- Earthed back of a three-pole switch; it carries three insulating rails and bolts upright to a cabinet's back wall.
- Datum: centre of the plate, x across, y up.
- Wall fixings: four M8 at x ±115, y ±165.
- Rails: M6 screws at x ±110.5, y 0 and ±112. They are fitted and removed from the front, and their tips reach 8.8 mm behind the face the rails sit on.
- Nine live screw heads, 12 mm across, stand 13.7 mm in front of that face at x 0 and ±85, y 0 and ±112. Keep 12 mm of air.
- An M10 earth bolt near the right edge, clear of the rails.
- Working the switch pushes or pulls the middle rail with 0.9 kN, and 2.5 kN if the contacts are dry.
- Room 300 x 420 mm; no more than 2 kg.
- Indoor cabinet; 6,000 a year.

The rail screws need nearly 9 mm of room behind the face, and the plate must be stiff yet under 2 kg. A flat 4 mm plate of 264 x 364 mm weighs 3.0 kg. So I draw a tray from 2 mm galvanised steel, 15 mm deep, with a narrow rim against the wall. The screw tips then stay about 6 mm off the wall.

Three upright ribs, 328 x 22 mm and sunk 4 mm, stiffen the face. They run behind the live screws, so the metal straight behind each head is 17.7 mm away.

On its four corner bolts alone, the plate would be too weak for the pull of dry contacts. Taken as a beam resting on wall bolts 330 mm apart, with a section modulus of about 500 mm³, it sees 2,500 x 330 / 4 = 206,000 Nmm, or about 400 MPa; such sheet yields at some 250 MPa, so the plate would stay bowed. The usual 0.9 kN gives only 150 MPa. So the plate has two more 9 mm holes for M8 wall bolts, at x ±110, y 35, just above the middle rail: 2.5 kN then gives 2,500 x 35 x 165 / 200 = 72,000 Nmm, or about 145 MPa. I ask the cabinet's designer for two more M8 fixings in the back wall at these places.

The six rail holes are 8.7 mm, for self-clinching M6 nuts: nobody has to reach behind. The wall fixings are 9 mm holes and the earth hole is 11 mm.

At 6,000 a year a draw die pays. It asks for walls sloped by 5° and inside crown radii of 4 mm, twice the sheet. Holes are pierced after drawing, so that they stay round and in place.

CAD program (build123d, mm):

```python
"""Base plate."""

import math
from build123d import *

PLATE_W, PLATE_H, PLATE_D, PLATE_T, PLATE_R = 264, 364, 15, 2, 20
RIM, WALL_SLOPE, CROWN_R, FLARE_R = 4, 5, 6, 3
FIX_X, FIX_Y, FIX_D = 230, 330, 9
MID_FIX_X, MID_FIX_Y = 110, 35  # two more wall bolts, which take the middle rail's pull when the contacts are dry
EARTH_AT, EARTH_D = (109, -73), 11  # takes an M10 earth bolt
RIB_L, RIB_W, RIB_DEPTH, RIB_R = 328, 22, 4, 3
POLE_PITCH = 85
ROW_PITCH = 112
ROWS = (-ROW_PITCH, 0, ROW_PITCH)
CLINCH_HOLE = 8.7  # for self-clinching nuts M6, so that each rail is set and taken off from the front
RAIL_SCREW_X = 110.5
DOWN = (Align.CENTER, Align.CENTER, Align.MAX)


def tray(under):
    """All that lies behind the plate's front face (under = 0) or its back face (under = PLATE_T)."""
    brim = PLATE_T - under
    wall = RIM + under * math.tan(math.radians(45 - WALL_SLOPE / 2))
    rib = under * math.tan(math.radians(45 / 2))
    with BuildPart() as form:
        with Locations((0, 0, brim)):
            Box(PLATE_W + 40, PLATE_H + 40, 20, align=DOWN)
        with BuildSketch(Plane.XY.offset(brim)):
            RectangleRounded(PLATE_W - 2 * wall, PLATE_H - 2 * wall, PLATE_R - wall)
        extrude(amount=PLATE_D - PLATE_T, taper=WALL_SLOPE)
        fillet(form.edges().group_by(Axis.Z)[-1], CROWN_R - under)
        fillet(form.faces().filter_by(Plane.XY).sort_by(Axis.Z)[1].inner_wires()[0].edges(), FLARE_R + under)
        with BuildSketch(Plane.XY.offset(PLATE_D - under)):
            with GridLocations(POLE_PITCH, 0, 3, 1):
                SlotOverall(RIB_L + 2 * rib, RIB_W + 2 * rib, rotation=90)
        extrude(amount=-RIB_DEPTH, taper=45, mode=Mode.SUBTRACT)
        flats = form.faces().filter_by(Plane.XY).group_by(Axis.Z)
        fillet([e for w in flats[-1][0].inner_wires() for e in w.edges()], RIB_R + PLATE_T - under)
        fillet(form.faces().filter_by(Plane.XY).group_by(Axis.Z)[-2].edges(), RIB_R + under)
    return form.part


PLATE_HOLES = [(x * FIX_X / 2, y * FIX_Y / 2, FIX_D) for x in (-1, 1) for y in (-1, 1)] + [(*EARTH_AT, EARTH_D)]
PLATE_HOLES += [(x * MID_FIX_X, MID_FIX_Y, FIX_D) for x in (-1, 1)]
PLATE_HOLES += [(x * RAIL_SCREW_X, y, CLINCH_HOLE) for x in (-1, 1) for y in ROWS]

with BuildPart() as plate:
    with BuildSketch():
        RectangleRounded(PLATE_W, PLATE_H, PLATE_R)
        for x, y, d in PLATE_HOLES:
            with Locations((x, y)):
                Circle(d / 2, mode=Mode.SUBTRACT)
    extrude(amount=PLATE_D + 1)
    add(tray(0), mode=Mode.INTERSECT)
    add(tray(PLATE_T), mode=Mode.SUBTRACT)

result = plate.part
```
